- Joins a flooded motor to the rear of a battery pod on an underwater drone, and guides its long shaft to the propeller.
- Datum: the pod cap's rear face and axis. Distances run aft.
- Cap: 43 mm across, with a pilot 26.4 mm in diameter and 1.5 mm high, and two M2.5 threads 18 mm above and below the axis.
- Motor: 24 mm across, 22 mm long. Its base faces aft at 25 mm, with two M2 threads 9.5 mm above and below the axis. Three leads leave it inboard.
- Shaft: 4 mm, with a 5.6 mm collar right behind the base, 3 mm long. The propeller starts at 79 mm.
- A bought water-lubricated bush, 5.5 mm outside and 6 mm long, belongs close to the propeller.
- A rib of the fairing surrounds the part at 58.5 mm with a 9.3 mm hole.
- Thrust 12 N either way, 0.065 N m. Sea water. 4,000 a year.

Cap, motor and bush must share one axis, so one moulding carries all three. Glass-filled nylon is stiff, stands sea water and takes a pressed bush.

The front is a cup that fits over the pilot with about 0.1 mm of play all round. Two ears 3 mm thick carry its screws. The motor goes in from the front and is screwed to the cup's 3 mm end wall. An inboard slot, 7.5 mm wide at its narrow end, lets the leads out. It widens at 4 degrees, because the mould shuts on its sides.

Behind the wall a slim tube runs to 78 mm, 1 mm short of the propeller. It tapers from 9.6 to 8.6 mm and passes the fairing's rib with 0.15 mm all round, so the rib steadies it without forcing it. The bush is pressed into a 5.45 mm seat against a shoulder, and the propeller behind keeps it captive. The seat squeezes the bush, so its bore is reamed after pressing. The gate is at an ear's tip, off the seating face.

The model, in CadQuery:

```python
"""Stern tube. z runs aft along the axis, with the pod cap's rear face at z = 332; x points inboard and y is upright."""

import math
import cadquery as cq

SIDES = (-1, 1)  # either way from the axis along y, for the screws above and below it
DRAFT = 0.6
SHUT_OFF = 4
CHAMFER = 0.5
MOTOR_CAP_X = 332
MOTOR_D = 24
MOTOR_SCREW_R = 9.5
SHAFT_D = 4
STERN_MOTOR_X, STERN_END, STERN_TUBE_D, STERN_CUP_D, STERN_SCREW_R, FLANGE_T = 357, 410, 8.6, 26, 18, 3
STERN_BORE, BUSH = 4.6, (SHAFT_D + 0.1, 5.5, 6)  # a water-lubricated bush in the tube's mouth carries the shaft 9 from the blades: bore as reamed in place, diameter, length
COLLAR = (5.6, 3)  # pressed on a stern shaft, it takes the thrust and needs no groove


def turned(*profile):
    """A profile of (radius, z), revolved."""
    return cq.Workplane("XZ").polyline(profile).close().revolve(360, (0, 0, 0), (0, 1, 0))


def pin(x, y, d, z0, z1, draft=DRAFT):
    """A drafted round that is d across at z0 and grows toward z1."""
    return turned((0, z0), (d / 2, z0), (d / 2 + abs(z1 - z0) * math.tan(math.radians(draft)), z1), (0, z1)).translate((x, y, 0))


def rib(x, y, length, width, z0, z1, draft=DRAFT):
    """A drafted block that has its size at z0 and grows toward z1."""
    growth = 2 * abs(z1 - z0) * math.tan(math.radians(draft))
    return (
        cq.Workplane("XY", origin=(x, y, z0))
        .rect(length, width)
        .workplane(offset=z1 - z0)
        .rect(length + growth, width + growth)
        .loft()
    )


BUSH_X = STERN_END - BUSH[2]


def bush_seat():
    """A press fit, with a lead-in and a shoulder; the propeller behind it keeps the bush captive."""
    r = (BUSH[1] - 0.05) / 2
    return turned((0, BUSH_X), (r, BUSH_X), (r, STERN_END - CHAMFER), (r + 0.3, STERN_END), (0, STERN_END))


def stern_tube_hollow():
    """The motor's room with the slot for its leads, and the shaft's way."""
    behind = STERN_MOTOR_X + COLLAR[1] + 0.6
    room = turned((0, MOTOR_CAP_X), (STERN_CUP_D / 2 + 0.3, MOTOR_CAP_X), (STERN_CUP_D / 2 - 0.1, STERN_MOTOR_X - 3), (MOTOR_D / 2 + 0.1, STERN_MOTOR_X - 2), (MOTOR_D / 2 + 0.1, STERN_MOTOR_X),
                  (COLLAR[0] / 2 + 0.8, STERN_MOTOR_X), (COLLAR[0] / 2 + 0.6, behind), (2.9, behind), (STERN_BORE / 2, BUSH_X), (0, BUSH_X))
    return room.union(rib(STERN_CUP_D / 2 + 1, 0, 7, 7.5, STERN_MOTOR_X, MOTOR_CAP_X, draft=SHUT_OFF))


cup = STERN_CUP_D / 2 + 1.7
body = turned((0, MOTOR_CAP_X), (cup + 0.4, MOTOR_CAP_X), (cup, STERN_MOTOR_X + 1), (cup - 2, STERN_MOTOR_X + FLANGE_T), (STERN_TUBE_D / 2 + 1.5, STERN_MOTOR_X + FLANGE_T),
              (STERN_TUBE_D / 2 + 0.5, STERN_MOTOR_X + FLANGE_T + 2), (STERN_TUBE_D / 2, STERN_END), (0, STERN_END))
flange = cq.Workplane("XY", origin=(0, 0, MOTOR_CAP_X)).slot2D(2 * STERN_SCREW_R + 7, 7, 90).extrude(FLANGE_T, taper=1)
body = body.union(flange).cut(stern_tube_hollow()).cut(bush_seat())
for side in SIDES:
    body = body.cut(pin(0, side * STERN_SCREW_R, 2.8, MOTOR_CAP_X, MOTOR_CAP_X + FLANGE_T))
    body = body.cut(pin(0, side * MOTOR_SCREW_R, 2.2, STERN_MOTOR_X, STERN_MOTOR_X + FLANGE_T))

result = body
```
